Air at 0.3 bar has to leave around an engraver's beam and keep smoke off its window. The nozzle fits under the laser body, whose underside is the datum, on a spigot 13.95 mm in diameter and 6 mm long. A window 10 mm across lies flush in the spigot's end and has no other holder; the nozzle must come off to change it. The beam is at most 6 mm wide 21 mm above the datum and comes to a point 29 mm below it. Air arrives from the left through a fitting with a 5.5 mm long M5 thread and a 7.8 mm collar, its axis 9.5 mm below the datum. A shield around it is 37 mm square inside and 24 mm deep. 3,000 a year.

A round part with true bores and two small threads is turned, here from C360 brass, which cuts cleanly; it is then nickel plated.

The 14 mm seat slides over the spigot, and an M3 set screw from the side holds it. Below the seat the bore steps down to 8 mm, and this ledge carries the 10 mm window by its rim. One screw therefore frees both nozzle and window.

Air enters the 8 mm chamber under the window and leaves through a 2.5 mm orifice. The beam narrows on its way down, so it is tightest at the orifice's upper end, 14.7 mm down: there it is 6 x 14.3 / 50 = 1.7 mm wide and passes with 0.4 mm to spare all round.

The outside is 20 mm, which leaves 5 mm of thread for the air fitting behind a spot face 8 mm wide. The fitting's collar seats on that flat, and a knock goes into it instead of the thread's neck. The lower end tapers to 4 mm and stays 3 mm inside the shield.

The model, in build123d:

```python
"""Nozzle. z = 0 lies against the laser body; air comes in from -x."""

import math
from build123d import *

UP = (Align.CENTER, Align.CENTER, Align.MIN)
LEAD_IN, EDGE_BREAK = 0.3, 0.5
SPIGOT_L = 6
NOZZLE_D, NOZZLE_L, NOZZLE_CONE, NOZZLE_TIP = 20, 14, 7, 4
NOZZLE_SEAT, NOZZLE_ROOM, NOZZLE_ORIFICE, NOZZLE_CONE_D = 14, 8, 2.5, 15
NOZZLE_SCREW_Z, AIR_Z, NOZZLE_FLOOR = -3, -9.5, 13
SPOT_D = 8
SPOT_DEPTH = 1

tip = -NOZZLE_L - NOZZLE_CONE
throat = -NOZZLE_FLOOR - (NOZZLE_ROOM - NOZZLE_ORIFICE) / 2 / math.tan(math.radians(59))
with BuildPart() as nozzle:
    with BuildSketch(Plane.XZ):
        Polygon((NOZZLE_ORIFICE / 2, tip), (NOZZLE_TIP / 2, tip), (NOZZLE_CONE_D / 2, -NOZZLE_L), (NOZZLE_D / 2 - EDGE_BREAK, -NOZZLE_L), (NOZZLE_D / 2, EDGE_BREAK - NOZZLE_L),
                (NOZZLE_D / 2, -LEAD_IN), (NOZZLE_D / 2 - LEAD_IN, 0), (NOZZLE_SEAT / 2 + LEAD_IN, 0), (NOZZLE_SEAT / 2, -LEAD_IN), (NOZZLE_SEAT / 2, -SPIGOT_L),
                (NOZZLE_ROOM / 2, -SPIGOT_L), (NOZZLE_ROOM / 2, -NOZZLE_FLOOR), (NOZZLE_ORIFICE / 2, throat), align=None)
    revolve(axis=Axis.Z)
    for z, thread in ((NOZZLE_SCREW_Z, 3), (AIR_Z, 5)):
        with Locations(Location((0, 0, z), (0, -90, 0))):
            Cylinder(thread / 2, NOZZLE_D, align=UP, mode=Mode.SUBTRACT)
    with Locations(Location((SPOT_DEPTH - NOZZLE_D / 2, 0, AIR_Z), (0, -90, 0))):
        Cylinder(SPOT_D / 2, NOZZLE_D, align=UP, mode=Mode.SUBTRACT)

result = nozzle.part
```
